Four neighbouring solder joints on the rear of a display panel board carry supply and signals to a display, and they need an insulating cover because hands and cable work at the ribbon connector close by. From the first joint's centre, the others follow to the left at 2.54 mm pitch; each is a cone 1.8 mm wide and 1.15 mm high, and more joints continue the row. The connector's edge runs 6.7 mm above the row and a plastic tray's edge 10.5 mm below it; neither may be touched. The cover sees dry air at 0 to 50 °C and no load, must not corrode tin or copper, and goes on as the last step with the board lying face down. One is needed per board, 2,000 a year.

A moulded cap would need a tool and a fixing, while a paste dispensed in place needs neither and sticks by itself. I choose a neutral-cure silicone of the alkoxy kind, which gives off only alcohol, since the kinds that give off acetic acid attack copper, and neutral ones that give off oxime can do so too.

The blob is about 12 x 12 mm at its foot and 2.6 mm high, with a domed top. It stays roughly 2 mm high over the outermost of the four joints, so their 1.15 mm cones are well buried.

It reaches 2.8 mm above the row, leaving almost 4 mm to the connector. Below the row it spreads 8.8 mm over free board and stops 1.7 mm short of the tray. On the left it laps slightly onto the fifth joint, which does no harm. The outline is free-form, as a paste leaves it.

CAD program (build123d, mm):

```python
"""Sealant. The origin is on the board's rear face, under the crown, with +Z away from the board; the first joint's centre is at (3.45, 1.8)."""

from build123d import *

PITCH = 2.54
TAIL = 1.0
LAND = 1.8
SOLDER_H = TAIL + 0.15
DISPLAY_AT = (18.4, 5.3)
POST_SPAN = (82, 55)
STRIP_WAYS, STRIP_OFFSET = 16, 14.5
SEALANT_AT, SEALANT_H = (48.5, 31), 2.6
SEALANT = [(-6.3, 1.5), (-5, 3.6), (-1, 4.6), (4, 3.6), (5.8, 0.5), (4.8, -3.3), (3, -6.2), (0, -7), (-2.6, -5.8), (-4.2, -2.4)]
ON = (Align.CENTER, Align.CENTER, Align.MIN)


def grid(at, dx, dy, nx=2, ny=2):
    """Points about a middle, column by column from -x, -y; a negative pitch starts at the other end."""
    return [(at[0] + dx * (i - (nx - 1) / 2), at[1] + dy * (j - (ny - 1) / 2)) for i in range(nx) for j in range(ny)]


STRIPS = grid((DISPLAY_AT[0] + STRIP_OFFSET, DISPLAY_AT[1]), 0, POST_SPAN[1], nx=1)
STRIP_PADS = [grid(at, -PITCH, 0, STRIP_WAYS, 1) for at in STRIPS]


def solder_cone(land):
    with BuildPart() as cone:
        Cone(land / 2, (land - SOLDER_H * 0.7) / 2, SOLDER_H, align=ON)
        fillet(cone.edges().sort_by(Axis.Z)[-1], SOLDER_H / 3)
    return cone.part


with BuildPart() as blob:
    for rise, size in ((0, 1), (0.45, 0.94), (0.85, 0.72), (1, 0.4)):
        with BuildSketch(Plane.XY.offset(rise * SEALANT_H)):
            with BuildLine():
                Spline([(size * x, size * y) for x, y in SEALANT], periodic=True)
            make_face()
    loft()
    with Locations([(x - SEALANT_AT[0], y - SEALANT_AT[1]) for x, y in STRIP_PADS[1]]):
        add(solder_cone(LAND), mode=Mode.SUBTRACT)

result = blob.part
```
